Eleven of these, 2.2 million a year, connect a plug-in relay to its socket, each carrying up to 10 A at 250 V. Measured from the outer face of the relay's insulating base, the pin reaches 10.9 mm into the socket at 2.36 mm across; inward it passes a 2.4 mm hole in a floor 2.4 mm thick, behind which lies a recess 3.4 mm across and 1 mm deep. A stripped AWG16 wire, about 1.5 mm across, arrives from inside but can be soldered only from outside, the neighbouring pins stand 5.37 mm away with 2.5 mm of surface to be kept between them, and the eleven together take the push of plugging in and a 100 N pull.

Since the wire can be reached only from outside, the pin is a tube: the wire runs through a 1.7 mm bore and is soldered at the tip. The wall is 0.33 mm, which gives 2.1 mm² of metal and 10 / 2.1 = 4.8 A/mm².

The bore is 13.6 / 1.7 = 8 diameters deep, too deep to pierce in a cold header. So the pin is cut from drawn tube of annealed C260 brass, which is soft enough to roll over. Its collar is upset on a mandrel, which suits 2.2 million a year, and it is then nickel plated against tarnish.

A collar 2.85 mm across and 0.5 mm thick bears on the base and takes the push. It leaves 5.37 − 2.85 = 2.52 mm to the next collar, so it can hardly be larger. The inner end is rolled out to 3.2 mm, which fits the recess and takes the pull: 100 / 11 = 9 N on 3.5 mm², or 2.6 MPa. A 0.3 mm chamfer at the inner mouth guides the strands in, and one of 0.15 mm at the nose finds the socket.

The part in OpenSCAD (millimetres):

```openscad
// Pin. The pins stand in a gauge plate while their inner ends are rolled over.

$fn = 96;

PIN_D = 2.36;
PIN_L = 10.9;
PIN_NOSE = 0.15;
PIN_BORE = 1.7;
COLLAR_D = 2.85;
COLLAR_H = 0.5;
FLARE_D = 3.2;
FLARE_H = 0.3;
FLOOR_T = 2.4;

mouth = 0.3;
top = FLOOR_T + FLARE_H;

module pin() {
    rotate_extrude()
        polygon([
            // nose
            [PIN_BORE / 2, -PIN_L],
            [PIN_D / 2 - PIN_NOSE, -PIN_L],
            [PIN_D / 2, -PIN_L + PIN_NOSE],
            // collar
            [PIN_D / 2, -COLLAR_H],
            [COLLAR_D / 2, -COLLAR_H],
            [COLLAR_D / 2, 0],
            [PIN_D / 2, 0],
            // flare
            [PIN_D / 2, FLOOR_T],
            [FLARE_D / 2, FLOOR_T],
            [FLARE_D / 2, top],
            // mouth of the bore
            [PIN_BORE / 2 + mouth, top],
            [PIN_BORE / 2, top - mouth]
        ]);
}

pin();
```
